- Holds a toy quadcopter's lithium cell and protection board. It is pushed up into a bay, and pulled out by two fingers.
- Datum: middle of the case's underside; X forward, Z up; mm.
- Cell: 30 x 20 x 9, centred at x -4.3, needs room 30.8 x 20.7 x 10 for swelling.
- Board: 8.4 x 20.4, front left corner cut 1.5, centred at x 15.3, underside z 5.35. Its connector ends at z 10.95, where a lid rests.
- Bay: 41.8 x 23.2, front left corner cut 2.3, roof z 12.1. In the middle of each end it reaches x ±23.0, 15.4 wide, with ledges at z 1.5 from y 4.6 to 7.1 on both sides, 0.7 deep.
- Each bay end has a notch 7 wide, up to z 3.8; its outside is at x ±24.8.
- A bad landing pulls with about 2 N.
- 100,000 a year.

The pack must lock by itself and come out with one hand, so the case carries its own springs. It is injection moulded in flame-retardant ABS, because a lithium cell lies inside.

The box is 41.4 x 22.8 mm with 0.95 mm walls. Its front left corner is cut to match the bay, so it enters one way round only.

A tab hangs from the rim at each end, 15 mm wide at the top and 0.95 mm thick, with a 1.1 mm gap behind it. Its two square barbs lie 0.6 mm over the ledges, so a landing cannot cam them out. Over the 8.85 mm from root to barb, 0.6 mm of bending strains the plastic by only 1.1 %, low enough for daily use. A 6.2 mm lip stands about 1 mm out of each notch for the fingers.

Three ribs carry the board. The two at the sides also stop the cell, but only 0.05 mm past the board's edge, so a 0.25 mm insulating card on the cell's end must keep the two apart.

The model, in FreeCAD:

```python
"""Battery case. Z counts from the floor under the aircraft, so the case's underside is at z 7.7."""

import math
import FreeCAD as App
import Part
from FreeCAD import Vector

BORE_DRAFT = 0.55
SHUT_OFF_DRAFT = 3.5  # on faces along which a mould's halves shut on each other
SEAM_Z = 21
DECK_T = 1.2
PORCH_REACH = 24.9
PORCH_WALL = 1.9
DECK_Z = SEAM_Z - DECK_T
BOARD_T = 0.8
CASE_L, CASE_W, CASE_R, CASE_BOTTOM, CASE_KEY = 41.4, 22.8, 1.2, 7.7, 2.2
CASE_WALL, LID_T, LID_RIM, LID_SINK = 0.95, 1, 0.6, 0.4
OVERTRAVEL = 0.15  # it can be pushed this much past its ledges, so that the barbs spring in
LID_Z = DECK_Z - OVERTRAVEL - LID_T
CASE_TOP, CASE_FLOOR = LID_Z + LID_SINK, CASE_BOTTOM + CASE_WALL
LATCH_W = 15
LATCH_GAP = 1.1
LATCH_ROOT_Z = CASE_TOP - 1
LATCH_BARB, LATCH_BARB_Y, LATCH_RAMP, CATCH_Z = 0.6, 4.8, 2.2, 9.2  # its barbs lie on square ledges in the bay
GRIP_W, GRIP_REACH = 6.2, 25.8  # the lip by which it is pinched and pulled
LEDGE_X = PORCH_REACH - PORCH_WALL
CELL_L = 30
CELL_X = -4.3
CELL_PLAY = 0.45
CELL_END = CELL_X + CELL_L / 2
GUARD_RIB_T = 1
GUARD_RIB_L = 1.5
JACK_H = 4.8
GUARD_Z = LID_Z - JACK_H - BOARD_T


def lean(height, angle=BORE_DRAFT):
    """How far a drafted wall leans over that height."""
    return height * math.tan(math.radians(angle))


def shut_off(height):
    """How far a face leans over that height where a mould's halves shut on each other."""
    return lean(height, SHUT_OFF_DRAFT)


def both_sides(half):
    """An outline from the corners of its left half."""
    return [(x, y) for x, y in half] + [(x, -y) for x, y in half[::-1]]


def keyed_plan(z, length, width, radius, key):
    """A rectangle whose front left corner is cut off, so that the battery goes in one way round only."""
    x, y, r = length / 2, width / 2, radius
    m = r * (1 - math.sqrt(0.5))

    def line(a, b):
        return Part.LineSegment(Vector(*a, z), Vector(*b, z)).toShape()

    def arc(a, b, c):
        return Part.Arc(Vector(*a, z), Vector(*b, z), Vector(*c, z)).toShape()

    return Part.Wire([
        line((x, r - y), (x, y - key)),
        line((x, y - key), (x - key, y)),
        line((x - key, y), (r - x, y)),
        arc((r - x, y), (m - x, y - m), (-x, y - r)),
        line((-x, y - r), (-x, r - y)),
        arc((-x, r - y), (m - x, m - y), (r - x, -y)),
        line((r - x, -y), (x - r, -y)),
        arc((x - r, -y), (x - m, m - y), (x, r - y)),
    ])


def pack_plan(z, inset, draft=0):
    """The battery module's plan, that much inside its case's rim, and drawn in further by the draft."""
    total = inset + draft
    return keyed_plan(z, CASE_L - 2 * total, CASE_W - 2 * total, max(CASE_R - inset, CASE_R / 2) - draft, CASE_KEY - total * (2 - math.sqrt(2)))


def pack_body(bottom, inset):
    """A drafted body from the case's top down to that height."""
    return Part.makeLoft([pack_plan(CASE_TOP, inset), pack_plan(bottom, inset, lean(CASE_TOP - bottom))], True, True)


def latch_face(z):
    """The outside of a battery tab at that height; the tab leans outward by its draft."""
    return CASE_L / 2 + LATCH_GAP + CASE_WALL + lean(CASE_TOP - z)


def latch_half(z):
    """Half the width of a battery tab at that height."""
    return LATCH_W / 2 - shut_off(CASE_TOP - z)


def prism(points, y, width):
    """A body from its (x, z) outline, from y on over that width."""
    outline = [Vector(px, y, pz) for px, pz in points]
    return Part.Face(Part.makePolygon(outline + outline[:1])).extrude(Vector(0, width, 0))


def round_edge(shape, x, z, radius):
    """Round the edge that runs along Y through x, z."""
    edges = [e for e in shape.Edges if e.CenterOfMass.distanceToPoint(Vector(x, 0, z)) < 0.001]
    return shape.makeFillet(radius, edges)


def battery_latch():
    """The tab at the +X end. It hangs from the rim; a pinch on its lip draws its two barbs off their ledges."""
    wall, face, tip = CASE_L / 2 - CASE_WALL / 2, latch_face(CATCH_Z), LEDGE_X + LATCH_BARB
    tab = prism([(wall, CASE_TOP), (latch_face(CASE_TOP), CASE_TOP), (face, CATCH_Z), (face - 0.02, CASE_BOTTOM), (latch_face(CASE_BOTTOM) - CASE_WALL, CASE_BOTTOM),
                 (latch_face(LATCH_ROOT_Z) - CASE_WALL, LATCH_ROOT_Z), (wall, LATCH_ROOT_Z)], -LATCH_W / 2, LATCH_W)
    tab = round_edge(tab, latch_face(CASE_TOP), CASE_TOP, 1)
    tab = round_edge(tab, latch_face(LATCH_ROOT_Z) - CASE_WALL, LATCH_ROOT_Z, 0.5)
    barb = [(face - 0.2, CATCH_Z), (tip, CATCH_Z), (tip, CATCH_Z + 0.5), (face - 0.2, CATCH_Z + LATCH_RAMP + 0.5)]
    barbs = [prism(barb, y, LATCH_W / 2) for y in (LATCH_BARB_Y, -LATCH_BARB_Y - LATCH_W / 2)]
    grip = prism([(face - 0.2, CASE_BOTTOM), (GRIP_REACH - 0.5, CASE_BOTTOM), (GRIP_REACH, CASE_BOTTOM + 0.5), (GRIP_REACH, CATCH_Z), (face - 0.2, CATCH_Z)],
                 -GRIP_W / 2, GRIP_W)
    tab = tab.multiFuse(barbs + [grip]).removeSplitter()
    outline = [Vector(0, y, z) for z, y in both_sides([(z, latch_half(z)) for z in (CASE_BOTTOM, CASE_TOP)])]
    sides = Part.Face(Part.makePolygon(outline + outline[:1])).extrude(Vector(CASE_L, 0, 0))
    return tab.common(sides).removeSplitter()


def guard_rib(x, y, length, width):
    """A drafted rib that stands on the case's floor, centred on x, y."""
    height = GUARD_Z - CASE_FLOOR
    draft = lean(height)
    rib = Part.makeWedge(-length / 2, 0, -width / 2, draft - width / 2, draft - length / 2,
                         length / 2, height, width / 2, width / 2 - draft, length / 2 - draft)
    rib.Placement = App.Placement(Vector(x, y, CASE_FLOOR), App.Rotation(Vector(1, 0, 0), 90))
    return rib


side, end = (CASE_W - CASE_WALL) / 2, (CASE_L - CASE_WALL) / 2
case = pack_body(CASE_BOTTOM, 0).cut(pack_body(CASE_FLOOR, CASE_WALL))
case = case.makeFillet(0.4, [e for e in case.Edges if abs(e.CenterOfMass.z - CASE_FLOOR) < 0.001])
latch = battery_latch()
case = case.multiFuse([latch, latch.rotated(Vector(0, 0, 0), Vector(0, 0, 1), 180)]).removeSplitter()
# the step that the lid is welded into
case = case.cut(Part.Face(pack_plan(LID_Z, LID_RIM)).extrude(Vector(0, 0, LID_SINK)))
# three ribs carry the protection board; the two at the sides also stop the cell, about level with the board's edge
ribs = [guard_rib(CELL_END + CELL_PLAY + GUARD_RIB_T / 2, way * (side - GUARD_RIB_L / 2), GUARD_RIB_T, GUARD_RIB_L) for way in (1, -1)]
ribs.append(guard_rib(end - GUARD_RIB_L / 2, 0, GUARD_RIB_L, GUARD_RIB_T))
case = case.multiFuse(ribs).removeSplitter()

result = case
Part.show(result)
```
